This is the chassis member of a small toy car that pupils build; it carries everything else. Datum: midway between the axles, on the centreline; x rearward, y across.

- Axle brackets underneath: bases 10 mm long centred at x ±30, M2 screws at x ±27.5, y ±2.5.
- Panel support on top: M2 at x −22.5 and −17.5, y +2.5.
- Motor clamp on top: M2 at (37.5, +2.5) and (7.5, −2.5). The motor, 24.4 mm across, lies on the top face at x 22.5.
- Pupils also rebuild freely on a 5 mm grid, from either face, with one key and no spanner.
- Screws are M2 × 6 with up to 0.6 mm of sheet under the head; nuts are ISO 4032, 4 mm across flats, 1.6 mm high.
- Loads: 125 N per screw; 10 N pressed down midway between the brackets.
- Dry use. 50,000 a year.

One key and no spanner means that the part must hold the nuts, and free rebuilding means that it must do so at every hole and in both faces. That shape suits injection-moulded PP.

Two rows of fifteen holes at 5 mm cover all the listed joints and support the full length of both bracket bases. The bar is 75.8 × 10.8 mm. At 5 mm thick, plus 0.6 mm of sheet, it lets a 6 mm screw pass right through its nut.

Each pocket is 4.1 mm across flats and 1.6 mm deep, so a nut lies flush. The flats face the bar's sides, leaving about 0.8 mm of wall there. A 1.8 mm web remains between pockets; 125 N puts about 15 MPa on it under the nut, half of what PP yields at. The brackets can turn on their axles, which are 65 mm apart, so the 10 N press bends the bar with 163 N mm, to about 14 MPa at a pair of holes.

The mould parts at half thickness, with 1° of draft each way.

The model, in build123d:

```python
"""Spine. The origin is the middle of the bar, at x +2.5 from the brief's datum and at half thickness; x is rearward and z up."""

from build123d import *

PITCH = 5
HOLE_D = 2.2  # ISO 273 close clearance for M2
NUT_H = 1.6
DRAFT = 1
EDGE_R = 0.3
BAR_T = 5
BAR_EDGE = 2.9  # from a hole's middle to the bar's side or end
BAR_CORNER = 1.2
POCKET_AF, POCKET_DEPTH = 4.1, NUT_H  # keys an ISO 4032 M2 nut, in both faces
SPINE_HOLES, SPINE_ROWS = 15, 2
SHEET_T = 0.6
WAVE_FITTED = 0.4
JOURNAL_L = SHEET_T + WAVE_FITTED


def make_bar_cutter(both_faces=True):
    """The room of one screw hole with a nut pocket in each face of a bar, or in its lower face only."""
    with BuildPart() as cutter:
        with BuildSketch(Plane.YX.offset(BAR_T / 2 - POCKET_DEPTH)) as pocket:
            RegularPolygon(POCKET_AF / 2, 6, major_radius=False, rotation=90)
            fillet(pocket.vertices(), EDGE_R)
        extrude(amount=POCKET_DEPTH, taper=-DRAFT)
        if both_faces:
            mirror(about=Plane.XY)
        Cylinder(HOLE_D / 2, BAR_T + 2 * JOURNAL_L)
    return cutter.part


cutter = make_bar_cutter()
with BuildPart() as spine:
    with BuildSketch():
        RectangleRounded((SPINE_HOLES - 1) * PITCH + 2 * BAR_EDGE, (SPINE_ROWS - 1) * PITCH + 2 * BAR_EDGE, BAR_CORNER)
    extrude(amount=BAR_T / 2, taper=DRAFT)
    fillet(spine.edges().group_by(Axis.Z)[-1], EDGE_R)
    mirror(about=Plane.XY)
    with GridLocations(PITCH, PITCH, SPINE_HOLES, SPINE_ROWS):
        add(cutter, mode=Mode.SUBTRACT)

result = spine.part
```
